Design the motor gear for one wrist axis of a heavy robot. Three motors sit side by side on one plate, and their wheels share one central axis. Distances are from the motor's flange face along its shaft.

- Shaft: Ø35 from a shoulder at 10 to its tip at 80, with a 10 mm key and an M12 thread in the end.
- Driven wheel: 106 teeth, module 2.5, 20°, axis at 168.75 mm, teeth from 56 to 81.
- Neighbouring wheels on that same axis: Ø257.5 from 27 to 52, and Ø282.5 from 85 onward.
- The motor goes in with this gear fitted, through a Ø84 hole and past the first neighbour.
- Peak torque 80 N m, 2740 rpm, reversing, in grease.
- Yearly need: 20.

The centre distance gives 2 × 168.75 / 2.5 - 106 = 29 teeth and a tip diameter of 77.5 mm. That passes the Ø84 hole, and it passes the Ø257.5 wheel with 1.25 mm to spare, whatever the phase of the teeth.

The teeth run from 55 to 82, 1 mm past the wheel on either side and 3 mm short of the next one. Behind them a slimmer Ø52 hub reaches back to the shaft's shoulder. The whole piece is 72 mm long and ends 2 mm beyond the shaft's tip, so an end washer clamps the gear and not the shaft.

At 80 N m the tooth force is 80 / 0.03625 = 2.2 kN, about 100 MPa at the root. Carburised 16MnCr5 allows that and resists wear at this speed. The bore is 35.04, a sliding fit, and its keyway leaves 5 mm of hub above it. The blank is turned, then hobbed.

The model, in build123d:

```python
"""J5 pinion. z = 0 is its end at the shaft's shoulder, 10 mm from the motor's flange face; z runs toward the shaft's tip."""

import math
from collections import namedtuple
from build123d import *

Gear = namedtuple("Gear", "module teeth start end")
Motor = namedtuple("Motor", "frame length flange pilot circle shaft shoulder tip key cap cap_length screw")
Blank = namedtuple("Blank", "outside inside")  # steps of a turned piece from z = 0: (diameter, where the step ends)


def polar(radius, angle, centre=(0, 0)):
    return centre[0] + radius * math.cos(math.radians(angle)), centre[1] + radius * math.sin(math.radians(angle))


LEAD_IN = 1
PLAY = 0.08
BACKLASH = 0.15
KEYS = {10: (8, 5, 3.3), 12: (8, 5, 3.3), 18: (11, 7, 4.4), 20: (12, 7.5, 4.9)}  # DIN 6885 A, by width: height, depths in shaft and hub
WRIST_MOTOR = Motor(180, 295, 18, 114.3, 200, 35, 10, 80, 10, 92, 52, 12)
WRIST_MODULE, WRIST_PINION_TEETH, WRIST_PINION_HUB, WRIST_FACE = 2.5, 29, 52, 25
MESH = {"J4": 85, "J5": 56, "J6": 27}


def point(axis, spot, h):
    return Vector({"X": (h, *spot), "Y": (spot[0], h, spot[1]), "Z": (*spot, h)}[axis[-1]])


def sign(way):
    return -1 if way[0] == "-" else 1


def frame(way, h=0, spot=(0, 0)):
    return Plane(point(way, spot, h), x_dir=point(way, (1, 0), 0), z_dir=point(way, (0, 0), sign(way)))


def outline(points):
    """A polygon; a third number rounds that corner."""
    if sum(a[0] * b[1] - a[1] * b[0] for a, b in zip(points, points[1:] + points[:1])) < 0:
        points = points[::-1]
    with BuildSketch() as sketch:
        Polygon(*(p[:2] for p in points), align=None)
        for p in points:
            if len(p) == 3:
                fillet(sketch.vertices().sort_by_distance((p[0], p[1], 0))[0], p[2])
    return sketch.sketch


def oblong(u0, u1, v0, v1, r=0):
    return outline([(u, v, r) if r else (u, v) for u, v in ((u0, v0), (u1, v0), (u1, v1), (u0, v1))])


def raised(axis, sketch, h0, h1, draft=0, mode=Mode.ADD):
    """Extrudes a sketch from h0 to h1, narrowing by the draft."""
    plane = frame(("+" if h1 > h0 else "-") + axis, h0)
    with BuildPart() as prism:
        extrude(sketch, abs(h1 - h0), taper=draft)
    add(plane * (prism.part if plane.y_dir.dot(point(axis, (0, 1), 0)) > 0 else prism.part.mirror(Plane.XZ)), mode=mode)


def spun(axis, profile, at=(0, 0), mode=Mode.ADD, span=None):
    """Revolves a profile of (radius, place along the axis), all round or over a span of angles."""
    start, end = span or (0, 360)
    centre, direction, across = point(axis, at, 0), point(axis, (0, 0), 1), point(axis, polar(1, start), 0)
    revolve(Plane(centre, across, across.cross(direction)) * outline(profile), Axis(centre, direction), end - start, mode=mode)


def drum(axis, r, h0, h1, at=(0, 0), mode=Mode.ADD, inner=0, draft=0):
    lean = abs(h1 - h0) * math.tan(math.radians(draft))
    spun(axis, [(inner, h0), (r, h0), (r - lean, h1), (inner and inner + lean, h1)], at, mode)


def contour(steps, side, sharp=0):
    """The (radius, z) points of a turned outside (side 1) or bore (side -1), with each standing edge chamfered but those of the sharp diameter."""
    points, start = [], 0
    for k, (d, end) in enumerate(steps):
        rises = [side * (d - steps[j][0]) / 2 if 0 <= j < len(steps) else math.inf for j in (k - 1, k + 1)]
        first, last = (0 if rise <= 0 or d == sharp else LEAD_IN if rise > 3 and end - start > 4 else 0.5 for rise in rises)
        points += [(d / 2 - side * first, start)] * (first > 0) + [(d / 2, start + first), (d / 2, end - last)] + [(d / 2 - side * last, end)] * (last > 0)
        start = end
    return points


def length(blank):
    return blank.outside[-1][1]


def turned(blank, sharp=0):
    spun("Z", contour(blank.outside, 1, sharp) + (contour(blank.inside, -1) or [(0, 0), (0, length(blank))])[::-1])


def half_tooth(module, teeth, r, thinned=BACKLASH):
    """Half the angle that an involute tooth of 20 degrees spans at a radius."""
    pitch, involute = module * teeth / 2, lambda a: math.tan(a) - a
    base = pitch * math.cos(math.radians(20))
    return math.degrees((math.pi * module / 2 - thinned) / (2 * pitch) + involute(math.radians(20)) - involute(math.acos(min(base / r, 1))))


def teeth_outline(module, teeth, thinned=BACKLASH, dedendum=1.25, addendum=1):
    """An involute gear; a tooth stands on +x."""
    pitch = module * teeth / 2
    root, tip = pitch - dedendum * module, pitch + addendum * module
    foot = max(root, pitch * math.cos(math.radians(20)))
    flank = [(r, half_tooth(module, teeth, r, thinned)) for r in (foot, (foot + tip) / 2, tip)]
    edges = []
    for k in range(teeth):
        a, b = 360 * k / teeth, 360 * (k + 1) / teeth
        up, down = [polar(r, a - w) for r, w in flank], [polar(r, a + w) for r, w in flank[::-1]]
        floor = [down[-1], *([polar(root, a + flank[0][1]), polar(root, b - flank[0][1])] if foot > root else []), polar(foot, b - flank[0][1])]
        edges += [Edge.make_three_point_arc(*up), Edge.make_line(up[-1], down[0]), Edge.make_three_point_arc(*down), *(Edge.make_line(p, q) for p, q in zip(floor, floor[1:]))]
    return Wire(edges)


def keyway(bore, width, z0, z1):
    raised("Z", oblong(0, bore / 2 + KEYS[round(width)][2], -width / 2, width / 2), z0, z1, mode=Mode.SUBTRACT)


def gear_of(blank, gear, key=0, groove=None):
    tip, rim = gear.module * (gear.teeth + 2), gear.module * (gear.teeth - 3)
    with BuildPart() as part:
        turned(blank._replace(outside=[(rim if d == tip else d, end) for d, end in blank.outside]), rim)
        if key:
            keyway(min(d for d, _ in blank.inside), key, 0, length(blank))
        if groove:
            drum("Z", groove[0] / 2, *groove[1:], mode=Mode.SUBTRACT)
        extrude(Plane.XY.offset(gear.start) * Face(teeth_outline(gear.module, gear.teeth), [Wire.make_circle(rim / 2)]), gear.end - gear.start, dir=(0, 0, 1), clean=False)
    return part.part


def wrist_pinion(axis):
    """The blank and the teeth of a wrist motor's pinion. They lie over the motor's shaft, those for J4 just past its end."""
    start, seat = MESH[axis] - 1 - WRIST_MOTOR.shoulder, WRIST_MOTOR.tip - WRIST_MOTOR.shoulder + 2
    gear = Gear(WRIST_MODULE, WRIST_PINION_TEETH, start, start + WRIST_FACE + 2)
    outside = [(WRIST_PINION_HUB, start), (gear.module * (gear.teeth + 2), gear.end)] + [(WRIST_PINION_HUB, seat)] * (gear.end < seat)
    return Blank(outside, [(WRIST_MOTOR.shaft + PLAY / 2, seat)] + [(44, gear.end)] * (gear.end > seat)), gear


result = gear_of(*wrist_pinion('J5'), WRIST_MOTOR.key)
```
